Job: the lowest long member in each side frame of a vacuum gripper. Positions are from its middle.

Four uprights stand on its top, centred at ±190 and ±595 mm. Two cross members meet its inner side at ±595 mm, level with it. All of these are 30 mm square steel tube with 2 mm walls. The frame ends at ±610 mm.

With a full row of cartons and the arm braking, each end is pushed inward with 1,100 N, and the end upright twists it in the frame's plane with 110 N m. The gripper's own mass is taken off what the robot may lift, so keep the member light. It gets wet when the hall is cleaned. Two per gripper make 1,000 a year.

The member is straight and joined only on flat sides, so it needs one saw cut at each end: 1,220 mm of 30 × 30 × 2 mm square tube in S235. The side matches the uprights and cross members, which lets every joint be a plain butt with welds on flush faces. It also keeps the frame to one tube size.

The section has about 1,810 mm³ of bending resistance and 214 mm² of area. At the ends, 110,000 / 1,810 + 1,100 / 214 = 66 MPa, well below the 235 MPa at which the steel yields. The tube weighs about 2 kg, where a solid bar of that side would weigh over 8.

It has no holes, so nothing weakens it between the joints. It is painted with the welded frame. Paint does not reach the inside, though, and an open end, 26 mm square, lets wash water run in and rust the bare wall. So each end is shut with a push-in plastic plug for 30 × 30 × 2 mm tube. It is fitted after painting, in a bead of sealant, because its ribs alone let water seep past. The plugs add a few grams each, and only their heads, about 5 mm thick, stand out past the steel at ±610 mm.

The model, in build123d:

```python
"""Bottom chord, along x from one end at x = 0, with y up; the middle, from which the brief measures, is at x = 610."""

import math
from collections import namedtuple
from build123d import *

X, Y, Z = Vector(1, 0, 0), Vector(0, 1, 0), Vector(0, 0, 1)
Holes = namedtuple("Holes", "mouths out d depth kind")


def polar(r, angle, centre=(0, 0)):
    return centre[0] + r * math.cos(math.radians(angle)), centre[1] + r * math.sin(math.radians(angle))


def grid(us, vs):
    return [(u, v) for u in us for v in vs]


def both(*values):
    return [s * v for v in values for s in (-1, 1)]


PITCH = {3: 0.5, 4: 0.7, 5: 0.8, 6: 1, 8: 1.25, 10: 1.5, 12: 1.75, 16: 2, 20: 1.5, 24: 3}  # coarse, but for M20, which is fine
CLEAR = {3: 3.4, 4: 4.5, 5: 5.5, 6: 6.6, 8: 9, 10: 11, 12: 13.5, 16: 17.5, 24: 26}
LEAD_IN = 1
DRILL_POINT, JIG_POINT = 140, 118
PEDESTAL_HIGH = 1300
TOP_THICK = 30
LEG, BEAM, PEDESTAL_WALL, LEG_AT = 180, 150, 6, 350
FOOT_THICK = 20
DOG = 45
DOG_LONG = 305
DOG_HEEL = 25
DOG_PIN = (20, 100)
MAST = 60
MAST_WALL = 4
MAST_FROM = -185
MAST_TO = 275
MAST_SCREWS, MAST_HOLES = (-168, -138), (15, 95)
BAR, BAR_WALL = 30, 2
TRUSS_Y, TRUSS_END, TRUSS_UNDER, TRUSS_TOP, TRUSS_KNEE, TRUSS_SLOPE, POST_X = 275, 610, -285, 45, -57, 36, 190
TRUSS_RIDGE = TRUSS_END - (TRUSS_TOP - TRUSS_KNEE) / math.tan(math.radians(TRUSS_SLOPE))
ADAPTER_SCREWS = grid(both(POST_X), both(30, 95))
RAIL_Y = 110
RAIL_END = 575
RAIL_SCREWS = (505, 532, 559)
HEAD = (215, 340, 35)
HEAD_PITCH = 375
HEAD_WALL = 24
HOOK_Z = -135
RAM_Z = -185
EJECTOR_SCREWS = (-28, -62)
ISLAND_X = 370
ISLAND_SCREWS = both(50)
BLOCK_SCREWS = both(22)
HEAD_SCREWS = grid(both((HEAD[0] - HEAD_WALL) / 2), both(RAIL_Y))


def turned(profile):
    """A closed profile of (diameter, z) revolved about z."""
    return Solid.revolve(Face(Wire.make_polygon([(d / 2, 0, z) for d, z in profile])), 360, Axis.Z)


def drilled_to(h):
    """The drill that a hole takes, and the depth of its full diameter."""
    if h.kind.startswith("tap"):
        return round(h.d - PITCH[h.d], 2), h.depth + (3 * PITCH[h.d] if h.kind == "tap" else 0)
    return (h.d - 0.3, h.depth + 2) if h.kind == "ream" else (h.d, h.depth)


def cut_holes(*patterns):
    """Cuts patterns of holes in the piece that is being built."""
    for h in patterns:
        wall = [(h.d + 2 * LEAD_IN, 0), (h.d, -LEAD_IN)] if h.kind == "seat" else [(h.d, 0)]
        wall.append((h.d, -h.depth))
        d, deep = drilled_to(h)
        if h.kind in ("tap", "ream"):
            wall += [(d, -h.depth), (d, -deep)]
        point = d / 2 / math.tan(math.radians((JIG_POINT if h.kind in ("blind", "dowel") else DRILL_POINT) / 2)) if h.kind in ("tap", "ream", "blind", "dowel") else 0
        tool = turned([(0, 0), *wall, (0, -deep - point)])
        add([Plane(mouth, z_dir=h.out).location * tool for mouth in h.mouths], mode=Mode.SUBTRACT)


Sawn = namedtuple("Sawn", "side wall long mitres holes", defaults=[(0, 0), ()])
KNEE_MITRE, RIDGE_MITRE = (90 - TRUSS_SLOPE) / 2, TRUSS_SLOPE / 2
KNEE = (TRUSS_END - BAR / 2, TRUSS_KNEE - BAR / 2 * math.tan(math.radians(KNEE_MITRE)))
RIDGE = (TRUSS_RIDGE - BAR / 2 * math.tan(math.radians(RIDGE_MITRE)), TRUSS_TOP - BAR / 2)
POST_FROM, TRUSS_GAP = TRUSS_UNDER + BAR, 2 * TRUSS_Y - BAR


def across(xs, out, side, d, depth=None, kind="drill"):
    return Holes([tuple(X * x + out * side / 2) for x in xs], out, d, depth or side, kind)


def inside_screws(xs, out, side, wall, d, access):
    """Holes for screws that clamp one wall of a tube; their heads pass through the wall opposite."""
    return [across(xs, out, side, CLEAR[d], wall), across(xs, -out, side, access, wall)]


SAWN = {
    "Pedestal leg": Sawn(LEG, PEDESTAL_WALL, PEDESTAL_HIGH - TOP_THICK - FOOT_THICK),
    "Pedestal beam": Sawn(BEAM, PEDESTAL_WALL, 2 * LEG_AT - LEG, holes=[across([LEG_AT - LEG / 2], -Z, BEAM, 8, PEDESTAL_WALL)]),
    "Hose mast": Sawn(MAST, MAST_WALL, MAST_TO - MAST_FROM, holes=[*inside_screws([y - MAST_FROM for y in MAST_SCREWS], Y, MAST, MAST_WALL, 10, 18), across([y - MAST_FROM for y in MAST_HOLES], -Z, MAST, 11, MAST_WALL)]),
    "Stop dog": Sawn(DOG, 0, DOG_LONG, holes=[across([DOG_HEEL], Z, DOG, DOG_PIN[0] + 0.25)]),
    "Bottom chord": Sawn(BAR, BAR_WALL, 2 * TRUSS_END),  # each end takes a bought push-in plug, set in sealant after painting
    "End post": Sawn(BAR, BAR_WALL, KNEE[1] - POST_FROM, (0, -KNEE_MITRE), inside_screws([HOOK_Z + z - POST_FROM for z in BLOCK_SCREWS], Y, BAR, BAR_WALL, 6, 11)),
    "Sloping chord": Sawn(BAR, BAR_WALL, math.dist(KNEE, RIDGE), (KNEE_MITRE, -RIDGE_MITRE)),
    "Top chord": Sawn(BAR, BAR_WALL, 2 * RIDGE[0], (RIDGE_MITRE, -RIDGE_MITRE), inside_screws([RIDGE[0] - ISLAND_X + x for x in ISLAND_SCREWS], -Z, BAR, BAR_WALL, 6, 11)),
    "Inner post": Sawn(BAR, BAR_WALL, TRUSS_TOP - BAR - POST_FROM, holes=[*inside_screws([z - POST_FROM for z in EJECTOR_SCREWS], Z, BAR, BAR_WALL, 6, 11), across([RAM_Z - POST_FROM], Z, BAR, 12.1)]),
    "Cross tube": Sawn(BAR, BAR_WALL, TRUSS_GAP, holes=[across([30], -Z, BAR, 4, BAR_WALL)]),
    "Cross bar": Sawn(BAR, 0, TRUSS_GAP, holes=[across([TRUSS_GAP / 2 + y for x, y in ADAPTER_SCREWS if x > 0], -Z, BAR, 8, 18, "tap")]),
    "Head rail": Sawn(BAR, 0, 2 * RAIL_END, holes=[across([RAIL_END + x for x in both(*RAIL_SCREWS)], -Z, BAR, 8, 19, "tap"),
                                                   across([RAIL_END + k * HEAD_PITCH + x for k in (-1, 0, 1) for x, y in HEAD_SCREWS if y > 0], Z, BAR, 7)])}
name = "Bottom chord"

bar = SAWN[name]
with BuildPart() as part:
    with BuildSketch(Plane.YZ.offset(-bar.side)):
        if bar.wall:
            RectangleRounded(bar.side, bar.side, 2 * bar.wall)
            RectangleRounded(bar.side - 2 * bar.wall, bar.side - 2 * bar.wall, bar.wall, mode=Mode.SUBTRACT)
        else:
            Rectangle(bar.side, bar.side)
    extrude(amount=bar.long + 2 * bar.side)
    split(bisect_by=Plane((0, 0, 0), z_dir=(*polar(1, -bar.mitres[0]), 0)))
    split(bisect_by=Plane((bar.long, 0, 0), z_dir=(*polar(-1, -bar.mitres[1]), 0)))
    cut_holes(*bar.holes)

result = part.part
```
